- Holds the fixed pivot of a levelling rod on a robot's turret. Datum: pivot axis and the turret's milled face; x to the rear, y up, z out from the face.
- Turret threads, M10: (−170, −297), (−137, −297), (−94, −343), (−94, −368).
- Pivot pin: 32 mm, gripped from z 7 to 77, its head held by four M5 on a 45 mm circle at the outer end. The rod's middle plane is at z −20.
- The robot's arm sweeps past at z 120.
- A 3 mm sheet guard lies under the two upper screw heads.
- At assembly the pivot is shifted by up to 0.5 mm to level the tool, then must never move again.
- About 0.9 kN at rest; 25 kN along the rod in a crash, without yielding.
- The rod swings from 45°, rising to the rear, to 170°, almost level to the front. A crash loads it hardest at 45°, where its lever on the link at its far end is shortest.
- 300 a year, indoors.

The pivot stands almost 300 mm above the nearest screws, so a crash bends this part hard: an estimated 230 MPa. Ductile iron yields at 320; cast aluminium at 165 would give way. Sand casting forms foot, stem and lug in one piece.

The foot is 31 mm thick and rests on a stepped sole that surrounds all four screws. A sloped thickening backs the stem on the turret's side. The lug is 78 mm across and 70 long, bored 32 mm for the pin, with its outer face milled.

The screw holes are 11 mm for M10, which gives the 0.5 mm of shift. Friction alone shouldn't hold that setting, so two hardened 10 mm dowels do. Their holes leave the shop at 8.5 mm, and are drilled on into the turret and reamed once the tool is level.

A crash sets the size of these dowels. With the rod at 45°, its line passes 194 mm from the lower dowel, and the two stand 93 mm apart across it: 25 × 194 / 93 = 52 kN on the upper one. Friction under four class 12.9 screws (50 kN each, at 0.15) takes about 13 kN of that. The other 39 kN would shear a dowel of 8 mm with 780 MPa, and plain steel gives way at about 400. Hardened ones of 10 mm bear 500 MPa, of about 1000. They are 60 mm long, so 29 mm of each sits in the turret. The turret's designer is asked to allow for two 10 mm holes, 31 mm deep, and the guard's designer to open the hole over the upper dowel from 9 mm to 11, for the reamer to pass.

The part in CadQuery (millimetres):

```python
"""Rod bracket, drawn in the turret's frame: the pivot axis lies at x 182, y 679, and the turret's milled face at z 35."""

import math
import cadquery as cq

SHOULDER = (-185, 467)
REAR_SIDE = (367, 212)
DRAFT, STOCK, LEAD = 1.5, 3, 0.8  # foundry draft, machining stock, lead-in chamfer
EDGE_BREAK = 0.8  # where a milled face runs out on a cast wall, whose place scatters
SLIP = 0.02
PITCH = {3: 0.5, 4: 0.7, 5: 0.8, 6: 1, 8: 1.25, 10: 1.5, 12: 1.75, 16: 2, 20: 2.5}
CORE = {3: 2.5, 4: 3.3, 5: 4.2, 6: 5, 8: 6.8, 10: 8.5, 12: 10.2, 16: 14}
CLEAR = {3: 3.4, 4: 4.5, 5: 5.5, 6: 6.6, 8: 9, 10: 11, 12: 13.5, 16: 18}
SINK = {4: 8, 5: 10, 6: 11, 8: 15, 10: 18, 12: 20, 16: 26}


def polar(r, angle):
    return (r * math.cos(math.radians(angle)), r * math.sin(math.radians(angle)))


def ring(pcd, count, start=0):
    return [polar(pcd / 2, start + 360 * k / count) for k in range(count)]


def drafted(r, height, draft=DRAFT):
    """What is left of a boss's radius at a height over the parting."""
    return r - abs(height) * math.tan(math.radians(draft))


def outline(*corners):
    """A polygon of (x, y) or (x, y, radius) corners, counterclockwise."""
    points = [c[:2] for c in corners]
    sketch = cq.Sketch().polygon(points + points[:1])
    for x, y, r in (c for c in corners if len(c) == 3):
        sketch = sketch.vertices(cq.selectors.NearestToPointSelector((x, y, 0))).fillet(r).reset()
    return sketch


def cone(shape, height, edge=0, draft=DRAFT):
    """The shape drawn up from Z = 0 with draft, its top rim rounded."""
    part = cq.Workplane("XY").placeSketch(shape).extrude(height, taper=draft)
    if edge:
        part = part.faces(">Z").edges().fillet(edge)
    return part


def slab(shape, low, high, parting=0, edge=0):
    """The shape at the parting, drawn to both sides with draft."""
    upper = cone(shape, high - parting, edge)
    lower = cone(shape, parting - low, edge).mirror("XY")
    return upper.union(lower).translate((0, 0, parting))


def recess(shape, mouth, floor, edge=0, draft=DRAFT):
    """The shape at its mouth, narrowing to the floor. Here it is added as metal."""
    body = cone(shape, abs(floor - mouth), edge, draft)
    if floor < mouth:
        body = body.mirror("XY")
    return body.translate((0, 0, mouth))


LUG = 70
EYE_R = 38
PIN_D = 32
PIN_PCD = 45
PIN_POINTS = ring(PIN_PCD, 4, 45)

DRUM_FACE = 35
PAD_DRAFT = 5
BRACKET_POINTS = [(12, 382), (45, 382), (88, 336), (88, 311)]
BRACKET_DOWELS = [(28.5, 382), (101, 323.5)]
ROD_PIVOT = (SHOULDER[0] + REAR_SIDE[0], SHOULDER[1] + REAR_SIDE[1])
BRACKET_LUG, BRACKET_FOOT, BRACKET_BACK, BRACKET_PARTING, SOLE_ROOT = 112, 66, 44, 55, 46


def bracket_sole():
    return outline((110, 402, 6), (-6, 402, 6), (-6, 354, 6), (58, 354, 38), (58, 290, 6), (110, 290, 6))


def bracket_pattern():
    x, y = ROD_PIVOT
    foot = [(48, 408, 40), (-10, 406, 8), (-10, 350, 6), (54, 350, 34), (54, 286, 6), (114, 286, 6)]
    stem = [(114, 420, 120), (x + 30, y - 16), (x - 32, y + 8)]
    eye = slab(cq.Sketch().circle(EYE_R + 1), BRACKET_LUG - LUG, BRACKET_LUG + STOCK, BRACKET_PARTING)
    # the joint between stem and eye
    joint = cq.selectors.BoxSelector(
        (x - 42, y - 42, BRACKET_BACK - 1), (x + 30, y - 4, BRACKET_FOOT + 2), boundingbox=True
    )
    return (
        slab(outline(*stem, *foot), BRACKET_BACK, BRACKET_FOOT, BRACKET_PARTING, 3)
        .union(eye.translate((x, y, 0)))
        .edges(joint)
        .fillet(2)
        # the stem steps out above the foot
        .union(recess(outline((56, 408, 4), (104, 408, 4), (x + 18, y - 44, 4), (x - 36, y - 18, 4)), BRACKET_FOOT - 1, BRACKET_FOOT + 3, draft=30))
        .union(recess(bracket_sole(), SOLE_ROOT, DRUM_FACE - STOCK, draft=PAD_DRAFT))
        # backs the stem
        .union(recess(outline((48, 390), (110, 390), (110, 422, 60), (x - 3, y - 84, 10), (x - 51, y - 62, 10)), BRACKET_BACK + 1, DRUM_FACE + 1, draft=20))
    )


bracket = bracket_pattern()

# milled faces of the sole and the lug
sole_cut = cq.Workplane("XY", origin=(52, 346, DRUM_FACE)).rect(140, 136).extrude(-(STOCK + 1))
lug_face = cq.Workplane("XY", origin=(*ROD_PIVOT, BRACKET_LUG))
lug_cut = lug_face.circle(EYE_R + 3).extrude(STOCK + 1)
bracket = bracket.cut(sole_cut).cut(lug_cut)

# the bore for the pin, finished to H7, with a lead-in
bracket = bracket.copyWorkplane(lug_face).pushPoints([(0, 0)]).cskHole(PIN_D, PIN_D + 2 * LEAD, 90)

# the broken outer edge of the lug's face
rim_r = drafted(EYE_R + 1, BRACKET_LUG - BRACKET_PARTING)
rim = (
    cq.Workplane("XZ", origin=(*ROD_PIVOT, BRACKET_LUG))
    .polyline([
        (rim_r - 2 * EDGE_BREAK, EDGE_BREAK),
        (rim_r + EDGE_BREAK, EDGE_BREAK),
        (rim_r + EDGE_BREAK, -2 * EDGE_BREAK),
    ])
    .close()
    .revolve(360, (0, 0, 0), (0, 1, 0))
)
bracket = bracket.cut(rim)

# screws and dowels of the foot
foot_face = cq.Workplane("XY", origin=(0, 0, BRACKET_FOOT))
bracket = bracket.copyWorkplane(foot_face).pushPoints(BRACKET_POINTS[:2]).hole(CLEAR[10])
bracket = bracket.copyWorkplane(foot_face).pushPoints(BRACKET_POINTS[2:]).cboreHole(CLEAR[10], SINK[10], 10)
# for hardened dowels; they leave the shop at 8.5, and are drilled on into the turret and reamed once the tool flange is set level
bracket = bracket.copyWorkplane(foot_face).pushPoints(BRACKET_DOWELS).hole(10 - SLIP)

# tapped holes around the pin
tap, depth = 12, 12 + 3 * PITCH[5]
drill = (
    cq.Workplane("XZ", origin=(*ROD_PIVOT, BRACKET_LUG))
    .polyline([
        (0, 0),
        (5 / 2, 0),
        (5 / 2, -tap),
        (CORE[5] / 2, -tap),
        (CORE[5] / 2, -depth),
        (0, -depth - 0.3 * CORE[5]),
    ])
    .close()
    .revolve(360, (0, 0, 0), (0, 1, 0))
)
for px, py in PIN_POINTS:
    bracket = bracket.cut(drill.translate((px, py, 0)))

result = bracket
```
